Please design the body of a folding corkscrew, which is frame and hand lever in one. Datum: the main pivot. Distances run tailward, then up or down; the worm opens upward.

- Datum: two bushes, neck 4.4 × 1.4 mm, flange 6.5 × 1.3 mm, hold a 1.5 mm knife between them. It folds in from below, 31 mm long. Outside come 0.5 mm washers and a fork 8.1 mm wide inside.
- 21, 2.5 up: a 2.8 mm rivet through the worm's 4 mm shank. The fork folds over it. Folded, the worm is 8.2 mm across, 68 mm long and slopes 5.5° down.
- 65, 9.9 down: a 3.9 mm wide spring stands on your floor. Its 2.4 × 1.5 mm lugs sit at 6.5, 1.2 up, rising 30° headward.
- 32, 5.4 up: a 12 mm wide link hinges in the fork's ears. Folded, it lies along your rim, and its step hangs to 2.3 down at 57.
- The fork's cheeks end at 28, but its ears run on to 36, from 2.4 up, and rest on your rim. Keep out of its crown-cap notch, which spans 4.6 to 22.5 and reaches down to 1.3 up at 9. Your head stops the fork at 179° open and the worm at 156°.

Loads: 600 N at the worm rivet, balanced by a hand at 104. Closed tool: 135 × 26 × 15 mm. Wet use. 300,000 a year.

The neighbours fix the head: knife and two flanges make a 4.1 mm slot, and the fork less two washers leaves 7.1 mm outside. That gives 1.5 mm walls, so the whole body can be one pressing in 1.5 mm 420 stainless, hardened to 48 HRC and powder coated.

- The grip widens to 12.5 mm, which leaves the worm 0.65 mm on each side. Scallops in the rim seat the fingers.
- The floor stops 35 mm from the pivot, so the knife can fold in from below. The two walls left there are about 10 mm high and see about 167 MPa at 600 N. The rim's dip at 58 mm, where the channel is only about 7 mm high, sees about 180 MPa, still far below the hardened steel's yield. The shoulder's slant also twists the walls. Reckoned as thin bars, they reach about 650 MPa at the edges of its bends, half of that yield.
- Inside radii are at least 1.5 thicknesses, which soft 420 sheet bears. The knife would let the floor run on to 30.7 mm, but its last 3.5 mm would then meet the shoulder's walls in sharp corners. Radii of 2.25 mm can't run out into the head, as two of them take 4.5 mm and the slot has 4.1 mm. So the floor and its corners end short of the shoulder, which is a plain bend in each wall.
- The bush holes are 4.5 mm. The worm rivet's holes are 2.9 mm, countersunk to 4.4 mm, to keep its heads out of the fork's way.
- Notches 2.7 mm wide give the spring's lugs 0.3 mm of play.
- The slot, all holes and the washers' seats are masked from the powder, which adds about 0.07 mm a face. It would shrink the slot to 3.96 mm, too tight for the 4.1 mm of knife and flanges and for the 4 mm shank, and the bush holes to 4.36 mm, under the 4.4 mm necks. The body is passivated before it is coated, as the steel stays bare there.

The model, in CadQuery:

```python
"""Handle."""

from math import copysign, hypot, radians, sin, tan
import cadquery as cq

WORM_PIVOT = (-21, 2.5)
HOLE_D = 2.9
SINK_D = 4.4
CAM_FLAT = 3.5
BUSH_HOLE_D = 4.5  # all holes, the slot and the washers' seats are masked from the powder
LEAST_BEND = 1.5  # inside radius of the folds and shoulders in soft 420 sheet, in thicknesses
HANDLE_T, GRIP_W, SLOT_W, SHOULDER_ANGLE = 1.5, 12.5, 4.1, 55
HEAD_W, HANDLE_BEND_R = SLOT_W + 2 * HANDLE_T, LEAST_BEND * HANDLE_T
RIM_Z = 2.2
HANDLE_ROWS = [(-120, 10.5, 6.5, 3), (-112, 1.5, 8.5, 4), (-104, -5.4, 10.7, 4.8), (-95, -10.4, 12, 5), (-85, -12.7, GRIP_W, 5),
               (-75, -12.2, GRIP_W, 4.8), (-64, -11.3, GRIP_W, 4.5), (-50, -10.9, GRIP_W, 4), (-33, -11.8, GRIP_W, 3.8),
               (-12, -13, GRIP_W, 3.8), (10, -14, GRIP_W, 3.8)]
HANDLE_SHOULDER = (-32.4, HEAD_W, HANDLE_BEND_R)
GRIP_RIM = [(-44.5, RIM_Z, 45), (-58.1, -4, 1), (-62, -2.3, 6), (-70.2, -4.2, 60), (-85.4, -8.2, 14), (-90.8, -5, 2),
            (-94.8, -0.6, 2), (-100.6, -1.1, 9), (-109.6, 4.5, 6), (-115, 4.5, 0.5), (-110, -5, 0)]
WEB_END = [(-100, -15, 0), (-35, -15, 0), (-35, -7.8, 1)]  # floor and corners end short of the shoulder, which bends the walls alone
HEAD_BACK = [(-22, -8.9, 40), (-9.6, -8.3, 3), (-2.7, -10.4, 7), (1.4, -9.5, 3), (8, -1.5, 7)]
HEAD_TOP = [(4.5, 7.5, 7), (-4.4, 7.9, 2), (-4.4, 4.6, 3), (-8.2, 0.9, 0), (-9.4, 0.9, 1),
            (-21.5, 8.4, 4), (-27, RIM_Z, 3)]  # it follows the cap notch and rises to a lobe for the worm
SPRING_T = 1.5
PAD_SLOPE = 30
LUG_AT, LUG_W, LUG_PLAY = -5, 2.4, 0.3


def outline(plane, corners):
    """A closed wire on a plane through corners (x, y, radius)."""
    path = cq.Workplane(plane)
    points = [cq.Vector(x, y) for x, y, _ in corners]
    for i, (_, _, radius) in enumerate(corners):
        corner = points[i]
        back = (points[i - 1] - corner).normalized()
        ahead = (points[(i + 1) % len(points)] - corner).normalized()
        half = back.getAngle(ahead) / 2
        start = corner + back * (radius / tan(half))
        path = path.lineTo(start.x, start.y) if i else path.moveTo(start.x, start.y)
        if radius:
            middle = corner + (back + ahead).normalized() * (radius / sin(half) - radius)
            end = corner + ahead * (radius / tan(half))
            path = path.threePointArc((middle.x, middle.y), (end.x, end.y))
    return path.close()


def mirrored(side):
    return side + [(x, -y, radius) for x, y, radius in reversed(side)]


def trough(rows, shoulder, thickness, mouth, wall):
    """The solid form of a pressed channel that opens toward z = mouth and narrows at a shoulder; with a wall, the room inside it."""
    mouth += copysign(wall, mouth)
    sections = []
    for before, (x, z, width, radius), after in zip(rows[:1] + rows, rows, rows[1:] + rows[-1:]):
        slope = (after[1] - before[1]) / (after[0] - before[0])
        floor = z + copysign(wall * hypot(1, slope), mouth)
        section = cq.Face.makePlane(abs(mouth - floor), width - 2 * wall)
        section = section.fillet2D(radius - wall, section.Vertices())
        place = cq.Plane.named("YZ", origin=(x, 0, (floor + mouth) / 2)).location
        sections.append(section.moved(place).outerWire())
    form = cq.Workplane(obj=cq.Solid.makeLoft(sections))

    start, end, (x, width, radius) = rows[0][0] - 1, rows[-1][0] + 1, shoulder
    wide, narrow = rows[-1][2] / 2 + 0.05 - wall, width / 2 - wall
    x -= wall * tan(radians(SHOULDER_ANGLE / 2))
    side = [(start, wide + 1, 0), (x, wide, radius + thickness - wall),
            (x + (wide - narrow) / tan(radians(SHOULDER_ANGLE)), narrow, radius + wall), (end, narrow, 0)]
    return form.intersect(outline("XY", mirrored(side)).extrude(2 * mouth, both=True))


def handle_form(wall=0):
    return trough(HANDLE_ROWS, HANDLE_SHOULDER, HANDLE_T, 25, wall)


profile = outline("XZ", GRIP_RIM + WEB_END + HEAD_BACK + HEAD_TOP).extrude(GRIP_W, both=True)
# notches for the spring's lugs
notches = (
    cq.Workplane("XZ")
    .transformed(rotate=(0, 0, PAD_SLOPE))
    .center(LUG_AT, CAM_FLAT + SPRING_T)
    .rect(LUG_W + LUG_PLAY, 3 * SPRING_T)
    .extrude(GRIP_W, both=True)
    .edges("|Y")
    .fillet(SPRING_T / 2)
)
bush_hole = cq.Workplane("XZ").circle(BUSH_HOLE_D / 2).extrude(GRIP_W, both=True)

handle = handle_form().cut(handle_form(HANDLE_T)).intersect(profile.cut(notches)).cut(bush_hole)
for side in (-1, 1):
    cheek = cq.Plane(origin=(WORM_PIVOT[0], side * HEAD_W / 2, WORM_PIVOT[1]), xDir=(1, 0, 0), normal=(0, side, 0))
    handle = handle.copyWorkplane(cq.Workplane(cheek)).cskHole(HOLE_D, SINK_D, 90, depth=HEAD_W / 2)

result = handle
```
